A 33 kg robot runs on two endless tracks, and 200 tracks are needed a year. Each goes round two drums with 47 teeth of module 3, so 141 mm in pitch diameter, on axles 441.4 mm apart; a groove 6.5 mm wide runs round each drum under the track's middle line, 4 mm deeper than the land under the belt. Two rollers, 26 mm in diameter, press up under the middle line of the upper run, 155 mm to each side of mid-span. They are drawn with their centres 67.8 mm above the axles, and can take up a few millimetres of slack. The drive's peak is 30 N m on one drum. The hull's belly hangs 45 mm below the axles and must clear 30 mm of rubble. Between the hull's fittings and the next belt there are 55 mm of width, and the track must grip stair edges, wet or dry.

The peak pull is 30 / 0.0705 = 426 N, which plain rubber would stretch under. I mould the rubber over an endless aramid ply, 48.5 x 0.5 mm, on the pitch line; it sees 426 / 24 = 18 MPa.

The pitch is 3π = 9.42 mm. Two runs and one drum's girth make 1,325.8 mm. With 140 teeth the belt would be 1,319.5 mm and would not go round, so it has 141 and 3 mm of slack for fitting.

The belt is 50 mm wide. A rib 6 mm wide runs in the drums' grooves and keeps it from walking off. Outside stand 21 cleats, 10 mm high and tapered from 11.5 to 6 mm so that they leave the mould. They put the ground 83 mm below the axles, which leaves 38 mm under the belly. Slots between the teeth come from the mould's ribs, over which the ply is stretched.

CAD program (FreeCAD, mm):

```python
"""Track."""

import math
import FreeCAD as App
import Part
from FreeCAD import Vector

TRACK_ROLLER = (10, 26, 8)
TOOTH_MODULE = 3
WHEEL_TEETH = 47
BELT_PITCH = math.pi * TOOTH_MODULE
WHEEL_R = TOOTH_MODULE * WHEEL_TEETH / 2
TRACK_TEETH, TRACK_CLEATS, TRACK_W, TRACK_CLEAT_AT = 141, 21, 50, -103
BELT_LAND = 1
BELT_BACK = 2.5
BELT_TOOTH = 2.3
TOOTH_ROOT = 3.9
TOOTH_TIP = 2.2
CLEAT_H, CLEAT_ROOT, CLEAT_TIP = 10, 12, 6
GUIDE_W, GUIDE_H = 6, 3.5  # the rib that keeps a belt on its pulleys
CORD_T, CORD_COVER = 0.5, 1.5  # the aramid ply on the pitch line
FLIGHT_ROOT, FLIGHT_TIP = 1.6, 0.8  # the mould's ribs between the teeth, over which the ply is stretched
AXLE_Y = 220.7
TRACK_SLACK = (TRACK_TEETH - WHEEL_TEETH) * BELT_PITCH - 4 * AXLE_Y  # 3.1, which the rollers take up
FRONT_FLIPPER = 146
REAR_FLIPPER = 143.5
TENSIONER_X = 155
TENSIONER_LIFT = 14.8
TENSIONER_Y = WHEEL_R - BELT_LAND - GUIDE_H - TRACK_ROLLER[1] / 2 + TENSIONER_LIFT


def polar(r, degrees):
    return Vector(r * math.cos(math.radians(degrees)), r * math.sin(math.radians(degrees)), 0)


def outline(*corners):
    """A closed face through corners."""
    return Part.Face(Part.makePolygon([*corners, corners[0]]))


def wrap(*circles):
    """The face that a string encloses, drawn anticlockwise round circles (x, y, radius)."""
    pairs = list(zip(circles, circles[1:] + circles[:1]))
    normals = [math.degrees(math.atan2(b[1] - a[1], b[0] - a[0]) - math.acos((a[2] - b[2]) / math.dist(a[:2], b[:2]))) for a, b in pairs]
    on = lambda circle, angle: Vector(circle[0], circle[1], 0) + polar(circle[2], angle)
    edges = []
    for k, (a, b) in enumerate(pairs):
        turn = (normals[k] - normals[k - 1]) % 360
        edges.append(Part.Arc(*(on(a, normals[k] - turn * f) for f in (1, 0.5, 0))).toShape())
        edges.append(Part.LineSegment(on(a, normals[k]), on(b, normals[k])).toShape())
    return Part.Face(Part.Wire(edges))


def slab(face, z0, z1):
    return face.translated(Vector(0, 0, z0)).extrude(Vector(0, 0, z1 - z0))


TRACK_WHEELS = [(0, 0, WHEEL_R), *[(AXLE_Y + s * TENSIONER_X, TENSIONER_Y, TRACK_ROLLER[1] / 2 + GUIDE_H + BELT_LAND) for s in (-1, 1)], (2 * AXLE_Y, 0, WHEEL_R)]


def belt_normals(wheels):
    """The way that each run of a belt faces, from each wheel to the next."""
    return [math.degrees(math.atan2(b[1] - a[1], b[0] - a[0]) + math.acos((a[2] - b[2]) / math.dist(a[:2], b[:2]))) for a, b in zip(wheels, wheels[1:] + wheels[:1])]


def belt_station(angle, wheels):
    """How far along a belt's pitch line, clockwise from the start of its upper run, lies the point at that angle on the first pulley."""
    return -math.radians((angle - belt_normals(wheels)[0]) % 360) * WHEEL_R


def belt_point(s, h, wheels):
    """The point s along a belt's pitch line and h outside it."""
    normals, spans = belt_normals(wheels), []
    for a, b, normal, following in zip(wheels, wheels[1:] + wheels[:1], normals, normals[1:] + normals[:1]):
        spans.append((a, b, normal, math.sqrt(math.dist(a[:2], b[:2]) ** 2 - (a[2] - b[2]) ** 2), math.radians((normal - following) % 360) * b[2]))
    s %= sum(run + arc for *_, run, arc in spans)
    for a, b, normal, run, arc in spans:
        if s < run + arc:
            break
        s -= run + arc
    if s < run:
        return Vector(a[0], a[1], 0) + polar(a[2] + h, normal) + polar(s, normal - 90)
    return Vector(b[0], b[1], 0) + polar(b[2] + h, normal - math.degrees((s - run) / b[2]))


def belt_loop(wheels, h):
    return wrap(*[(x, y, r + h) for x, y, r in wheels[::-1]])


def belt_band(wheels, h0, h1, z0, z1):
    """An endless band from h0 to h1 outside the pitch line."""
    return slab(belt_loop(wheels, h1), z0, z1).cut(slab(belt_loop(wheels, h0), z0, z1))


def cord_ply(wheels, width):
    """Woven endless to the pitch length; in the mould it is stretched over a rib between each two teeth."""
    return belt_band(wheels, -CORD_T / 2, CORD_T / 2, -width / 2, width / 2 - CORD_COVER)


TRACK_TOOTH_AT = (REAR_FLIPPER + 180 - FRONT_FLIPPER - math.degrees(TRACK_SLACK / 2 / WHEEL_R)) / 2  # the angle of a tooth on the first drum; the next belts, on swinging flippers parked at the two angles above, mesh with the same drums
wheels = TRACK_WHEELS
teeth = TRACK_TEETH
cleats = TRACK_CLEATS
width = TRACK_W
tooth_at = TRACK_TOOTH_AT
cleat_at = TRACK_CLEAT_AT

tooth = [(-TOOTH_ROOT / 2, -BELT_LAND), (-TOOTH_TIP / 2, -BELT_LAND - BELT_TOOTH), (TOOTH_TIP / 2, -BELT_LAND - BELT_TOOTH), (TOOTH_ROOT / 2, -BELT_LAND)]
tooth += [((BELT_PITCH + w) / 2, h) for w, h in ((-FLIGHT_ROOT, -BELT_LAND), (-FLIGHT_TIP, -CORD_T / 3), (FLIGHT_TIP, -CORD_T / 3), (FLIGHT_ROOT, -BELT_LAND))]
cleat = [(-CLEAT_ROOT / 2, BELT_BACK - 1), (-CLEAT_TIP / 2, BELT_BACK + CLEAT_H), (CLEAT_TIP / 2, BELT_BACK + CLEAT_H), (CLEAT_ROOT / 2, BELT_BACK - 1)]
row = lambda shape, angle, count: [[belt_point(belt_station(angle, wheels) + k * teeth * BELT_PITCH / count + s, h, wheels) for s, h in shape] for k in range(count)]

belt = slab(belt_loop(wheels, BELT_BACK), -width / 2, width / 2)
belt = belt.multiFuse([slab(outline(*points), -width / 2, width / 2) for points in row(cleat, cleat_at, cleats)]).removeSplitter()
inside = outline(*[point for points in row(tooth, tooth_at, teeth) for point in points])
belt = belt.cut(slab(inside, -width / 2, width / 2))
belt = belt.fuse(belt_band(wheels, -BELT_LAND - GUIDE_H, 0, -GUIDE_W / 2, GUIDE_W / 2)).removeSplitter()
belt = belt.cut(cord_ply(wheels, width))

result = belt
Part.show(result)
```
